A robotic mower's hood floats on four bending springs. This part anchors the lower end of one spring to the chassis.
- Chassis: a flat seat 29 mm across. A 4.2 mm thread-forming screw comes up through its centre and projects 10.5 mm.
- Spring: right-handed, close-wound stainless wire of 2 mm, 10 mm inside and 14 mm outside, standing upright. Its lower end lies 2.5 mm above the seat.
- The spring bends up to 17° in any direction at each bump. It starts to bend at 0.13 Nm.
- When someone lifts the mower by one side of the hood, the spring pulls with up to 40 N. It must not slip out.
- No glue, no extra clips.
- Damp and dust; 160,000 a year.

A close-wound spring is already a thread of 2 mm pitch, so the foot has a stub with a matching groove and the spring is simply screwed on. The stub is 8.3 mm high, about four coils. The groove's root is 10.1 mm across and the coils are 10 mm inside, so they grip as they go on. The crests stand 0.37 mm above the root and take the pull. Above the stub the spring is free to bend.

The flange is 19 mm across and 2.5 mm thick. It spreads the bending moment on the seat and sets the spring's height.

Acetal is tough, springs back and hardly swells. The mould parts along the axis, so the thread needs no unscrewing core. A slide forms the sole and the screw's hole, which runs right through, 10.8 mm, and takes the screw's full length.

The part in build123d (millimetres):

```python
"""Post foot."""

import math
from build123d import *

FINE_DRAFT = math.tan(math.radians(0.6))  # ribs, bosses and hidden walls
PILOT = {2.9: 2.3, 3.5: 2.8, 4.2: 3.3}  # holes for thread-forming screws
POST_FLANGE = 2.5
POST_WIRE = 2
POST_STUB = 8.3


def outline(corners, inset=0.0, z=0.0):
    """A closed wire through corners (x, y) or (x, y, radius), moved inward by inset."""
    points, runs = [Vector(c[0], c[1], z) for c in corners], []
    turn = math.copysign(1, sum(a.cross(b).Z for a, b in zip(points, points[1:] + points[:1])))
    for before, p, after, corner in zip(points[-1:] + points, points, points[1:] + points[:1], corners):
        u, v = (p - before).normalized(), (after - p).normalized()
        p = p + Vector(-u.Y - v.Y, u.X + v.X) * (turn * inset / (1 + u.dot(v)))
        if len(corner) == 2:
            runs.append([p])
            continue
        radius, half = max(corner[2] - inset * math.copysign(1, u.cross(v).Z * turn), 0.3), math.acos(u.dot(v)) / 2
        runs.append([p - u * radius * math.tan(half), p + (v - u).normalized() * radius * (1 / math.cos(half) - 1), p + v * radius * math.tan(half)])
    edges = []
    for run, following in zip(runs, runs[1:] + runs[:1]):
        edges += [Edge.make_three_point_arc(*run)] if len(run) > 1 else []
        edges.append(Edge.make_line(run[-1], following[0]))
    return Wire(edges)


def cone(x, y, tip, root, d, draft=FINE_DRAFT):
    """An upright boss or cored hole, d across at its tip and wider at its root."""
    return Solid.make_cone(d / 2, d / 2 + abs(root - tip) * draft, abs(root - tip), Plane((x, y, tip), z_dir=(0, 0, root - tip)))


def pilot(x, y, mouth, bottom, size):
    """The cored hole for a thread-forming screw of that size."""
    return cone(x, y, bottom, mouth, PILOT[size] + 0.1 - 2 * abs(mouth - bottom) * FINE_DRAFT)


def turned(profile):
    """A solid of revolution about z, from corners (r, z)."""
    return Solid.revolve(Plane.XZ * Face(outline(profile)), 360, Axis.Z)


def helix_turn(profile, lead):
    """One right-handed turn of a groove, from corners (r, z)."""
    return Solid.sweep(Plane.XZ * Face(outline(profile)), Wire([Edge.make_helix(lead, lead, profile[0][0])]), is_frenet=True)


def cut(*tools):
    add(list(tools), mode=Mode.SUBTRACT)


def post_stub(z, way):
    """A threaded stub on a shoulder at z. The spring's coils are screwed onto it, and grip its root."""
    turn = helix_turn([(5.05, -0.53), (5.46, -0.96), (5.46, 0.96), (5.05, 0.53)], POST_WIRE)
    with BuildPart() as stub:
        add(turned([(r, z + way * h) for r, h in ((0, 0), (5.42, 0), (5.42, POST_STUB - 1.7), (4.3, POST_STUB), (0, POST_STUB))]))
        cut(*[Pos(0, 0, z + POST_WIRE * (k + 0.5)) * turn for k in (range(-2, 4) if way > 0 else range(-5, 1))])
    return stub.part


with BuildPart() as foot:
    add([turned([(0, 0), (9.5, 0), (9.5, POST_FLANGE - 0.2), (7, POST_FLANGE), (0, POST_FLANGE)]), post_stub(POST_FLANGE, 1)])
    cut(pilot(0, 0, 0, POST_FLANGE + POST_STUB, 4.2))

result = foot.part
```
